- Two of these hold the lower eye of a spring strut on a mobile robot's base. 80 needed a year.
- Datum: the mounting face, at the middle of the foot.
- A 10 mm clevis pin crosses 18 mm above that face. The strut's eye, 12 mm wide, sits between the pair; each part's middle plane is 11.7 mm from the strut's.
- The pin has 34.8 mm between head and clip for the whole stack.
- Two M5 × 16 screws come up through the 8 mm base plate, 10 mm either side of the datum, in line with the strut.
- The strut rises at 25.5° to the plate and swings ±4.5°. Its 24 mm barrel starts 22 mm from the pin's axis.
- Worst load: about 900 N along the strut, shared by the pair, when one wheel carries half the machine.

The load is small, so the fastening sets the size. Each lug takes 450 N. On a 10 mm pin through 10 mm of plate that is 4.5 MPa of bearing pressure.

The horizontal part, about 406 N at 18 mm height, tips the lug with 7.3 Nm. A foot 36 mm long, with its screws 20 mm apart, holds that with roughly 240 N in the far screw.

I cut it from 10 mm 6061-T6 by laser, then drill it in a jig and ream the pin hole. Ten millimetres leaves 2.5 mm beside the M5 threads and keeps 1.4 mm of play in the fork, which takes up the scatter of rolled plate. The threads run 9.5 mm deep for 8 mm of screw.

The top corners are rounded to 12 mm. Square ones would come within half a millimetre of the strut's barrel as it swings.

CAD program (CadQuery, mm):

```python
"""Lug. x runs along the foot and y up from the mounting face; z runs through the thickness from one side, so the datum lies at z = 5."""

import math
import cadquery as cq

PITCH = {2.5: 0.45, 3: 0.5, 4: 0.7, 5: 0.8, 6: 1.0, 8: 1.25}
CHASSIS_TOP = 120
STRUT_FOOT = (-192, 138)
PIN_D = 10
LUG_THICK = 10
LUG_HALF = 18
LUG_SCREWS = 10


def tan(degrees):
    return math.tan(math.radians(degrees))


def both(value):
    return (-value, value)


def tapped(at, d, deep):
    """A blind thread along y, drilled three pitches deeper; it stands at its major diameter, with the core drill's end below it."""
    r = (d - PITCH[d]) / 2
    depth = deep + 3 * PITCH[d]
    section = [(0, 0), (d / 2, 0), (d / 2, deep), (r, deep), (r, depth), (0, depth + r * tan(31))]
    return cq.Workplane("XY", origin=at).polyline(section).close().revolve(360, (0, 0, 0), (0, 1, 0))


LUG_HIGH = STRUT_FOOT[1] - CHASSIS_TOP

lug = (
    cq.Workplane("XY")
    .box(2 * LUG_HALF, LUG_HIGH + 12, LUG_THICK, centered=(True, False, False))
    .edges("|Z")
    .edges(">Y")
    .fillet(12)
)
lug = lug.cut(cq.Workplane("XY").center(0, LUG_HIGH).circle(PIN_D / 2).extrude(LUG_THICK))
for x in both(LUG_SCREWS):
    lug = lug.cut(tapped((x, 0, LUG_THICK / 2), 5, 9.5))

result = lug
```
